- Sits between a riser and the bracket of a clamping station's lower head, and sets that head's height: the bracket's shelf lies 16 mm above the riser.
- Datum: middle of the underside, x pointing away from the clamping point.
- Riser top, 96 x 53 mm: M8 screws come up at x ±40, y ±15 and reach 14 mm in. Its 6 mm dowels at x ±40, y 0 stand 9 mm out.
- Bracket shelf, 56 mm wide: M8 screws come down at x -22 and 25, y ±15, and reach 15 mm in. Its 6 mm dowels at x -8 and 12, y 0 stand 10 mm out.
- Load: 800 N downward at x -208.
- Dry weld shop; 100 a year.

Two different hole patterns meet here, one screwed from below and one from above. The block therefore carries the threads for both, and neither neighbour needs nuts.

It is milled from S235 to 96 x 56 x 16 mm, covering the riser's top and the shelf's width. All eight M8 threads run right through, so every hole is made from one side; the block is then turned over and faced to height. Screws of 14 and 15 mm reach stay inside the 16 mm.

The load tips the shelf about the block's front edge with 800 N × 160 mm = 128 N m. The rear shelf screws take about 780 N each, which is little for M8 in steel.

Each dowel pair has one round hole, at x -40 and x -8. The other dowel lies in a slot 1 mm longer than wide. The round hole locates, the slot only stops rotation, and small errors in spacing cannot jam the joint.

The model, in build123d:

```python
"""Spacer block."""

from build123d import *

DOWEL_SLIDE = 1  # a pair's second dowel lies in a slot that is so much longer, and only clocks the piece
CROWN_L = 96
CROWN_SCREWS = [(x, y) for x in (-40, 40) for y in (-15, 15)]
CROWN_DOWELS = [(-40, 0), (40, 0)]
STAND_W = 56
STAND_BLOCK_T = 16
SHELF_SCREWS = [(x, y) for x in (-22, 25) for y in (-15, 15)]
SHELF_DOWELS = [(-8, 0), (12, 0)]
X = Vector(1, 0, 0)
Z = Vector(0, 0, 1)
UP, DOWN = (Align.CENTER, Align.CENTER, Align.MIN), (Align.CENTER, Align.CENTER, Align.MAX)


def seat(point, out, along=None):
    """The place of a hole or a screw: z points out of the face."""
    return Plane(origin=point, x_dir=along, z_dir=out).location


def bore(points, out, d, depth, lead=0):
    """A hole with a flat floor, or through, and its lead-in."""
    with Locations(*[seat(p, out) for p in points]):
        Cylinder(d / 2, depth, align=DOWN, mode=Mode.SUBTRACT)
        if lead:
            Cone(d / 2, d / 2 + lead, lead, align=DOWN, mode=Mode.SUBTRACT)


def dowel_slot(point, out, along, d, depth):
    """As wide as its dowel, and longer in the line of the pair."""
    with BuildSketch(Plane(origin=point, x_dir=along, z_dir=out)) as slot:
        SlotOverall(d + DOWEL_SLIDE, d)
    extrude(slot.sketch, -depth, mode=Mode.SUBTRACT)


def level(spots, z, x0=0):
    return [(x0 + x, y, z) for x, y in spots]


with BuildPart() as part:
    Box(CROWN_L, STAND_W, STAND_BLOCK_T, align=UP)
    bore(level(CROWN_SCREWS + SHELF_SCREWS, STAND_BLOCK_T), Z, 8, STAND_BLOCK_T)
    for pair in (CROWN_DOWELS, SHELF_DOWELS):
        locating, clocking = level(pair, STAND_BLOCK_T)
        bore([locating], Z, 6, STAND_BLOCK_T)
        dowel_slot(clocking, Z, X, 6, STAND_BLOCK_T)

result = part.part
```
